The plinth of a laboratory machine is an open frame of tubes. This cover closes its long side, and the one opposite, to keep hands and dust out.

Measured from the middle of the frame at floor level:
- The frame's face is 1,724 mm wide, and 2 mm covers on the adjoining sides should have their edges hidden.
- M6 threads lie 528 mm up, every 240 mm from -840 to 840 mm, and also at ±840 mm, 301 and 75 mm up.
- A deck overhangs the face by 6 mm, with its underside 550 mm up.
- Floor plates 20 mm thick pass below, from 509 mm outward on both sides. Their anchor studs stand 68 mm in front of the face and reach 55 mm up.
- No load but its own weight and a knock. It must come off for service.

Quantity: 20 a year.

A flat sheet is enough, because the frame behind it gives the stiffness. I take 2 mm DC01, laser-cut and powder coated, which lies well within the deck's 6 mm overhang.

The sheet is 1,728 mm wide, 2 mm more than the frame at each end, so it covers the edges of the side covers. Its top edge is at 548 mm, 2 mm below the deck.

The lower edge has two levels. Over the floor plates it stays at 35 mm, which clears them by 15 mm. Across the middle 1,000 mm it drops to 15 mm above the floor, and this part ends 9 mm short of the plates on both sides.

An edge at 56 mm would pass straight out over the anchor studs, but it wouldn't keep hands out: 36 mm would stay open over the floor plates, and with a lower level only 700 mm wide, 56 mm from 350 to 509 mm on both sides, where no plate lies below. The lower, wider edge leaves gaps of 15 mm at most. The cover comes off 10 mm outward, clear of the deck, and up behind the anchor studs.

The twelve holes are 8 mm for M6. That 1 mm of play each way takes up 2 mm over the 1,680 mm between the end screws. A welded frame can be 3 mm out over that length, so its threads must be drilled and tapped after welding.

The model, in build123d:

```python
"""Front panel, drawn lying flat: x runs across from the frame's middle, y up from the floor, z outward from the frame's face."""

from build123d import *

UP = (0, 0, 1)
DOWN = (0, 0, -1)


def level(points, z):
    return [(x, y, z) for x, y in points]


def facing(point, way):
    """A place whose z axis points along way."""
    return Plane(origin=point, z_dir=way).location


PLINTH_X = 862
PANEL_T, PANEL_TOP, PANEL_LOW, NOTCH_X, NOTCH_Z = 2, 548, 15, 500, 35  # the notches clear the floor plates and keep hands out
SCREW_ROWS = (528, 301, 75)
FRONT_SCREWS = [240 * k - 840 for k in range(8)]


def outline(*corners, plane=Plane.XY):
    """A polygon through (x, y) or (x, y, corner radius)."""
    with BuildSketch(plane) as sketch:
        with BuildLine():
            Polyline(*[c[:2] for c in corners], close=True)
        make_face()
        for x, y, radius in (c for c in corners if len(c) > 2):
            fillet(sketch.vertices().sort_by_distance((x, y, 0))[0], radius)
    return sketch.sketch


def half_section(*corners):
    """Half the section of a round piece through (diameter, z) or (diameter, z, chamfer)."""
    points, line = [Vector(c[0] / 2, c[1]) for c in corners], []
    for k, corner in enumerate(corners):
        here, neighbours = points[k], (points[k - 1], points[(k + 1) % len(points)])
        line += [here + (other - here).normalized() * corner[2] for other in neighbours] if len(corner) > 2 else [here]
    return outline(*[(p.X, p.Y) for p in line], plane=Plane.XZ)


def holes(points, diameter, depth, way=DOWN, sink=0, counterbore=None, blind=False):
    """Drills from each point along way; a blind hole ends in the drill's point."""
    mouth = [(diameter, 0)]
    if sink:
        mouth = [(sink, 0), (diameter, (sink - diameter) / 2)]
    if counterbore:
        mouth = [(counterbore[0], 0), counterbore, (diameter, counterbore[1])]
    profile = half_section((0, 0), *mouth, (diameter, depth), (0, depth + 0.25 * diameter * blind))
    with Locations(*[facing(point, way) for point in points]):
        add(Solid.revolve(profile.face(), 360, Axis.Z), mode=Mode.SUBTRACT)


def panel_screws(row):
    return [(x, SCREW_ROWS[0]) for x in row] + [(x, z) for x in (row[0], row[-1]) for z in SCREW_ROWS[1:]]


half = [(NOTCH_X, PANEL_LOW, 2), (NOTCH_X, NOTCH_Z, 2), (PLINTH_X + PANEL_T, NOTCH_Z, 2), (PLINTH_X + PANEL_T, PANEL_TOP, 2)]
with BuildPart() as panel:
    extrude(outline(*half, *[(-x, y, r) for x, y, r in reversed(half)]), amount=PANEL_T, dir=UP)
    holes(level(panel_screws(FRONT_SCREWS), PANEL_T), 8, PANEL_T)

result = panel.part
```
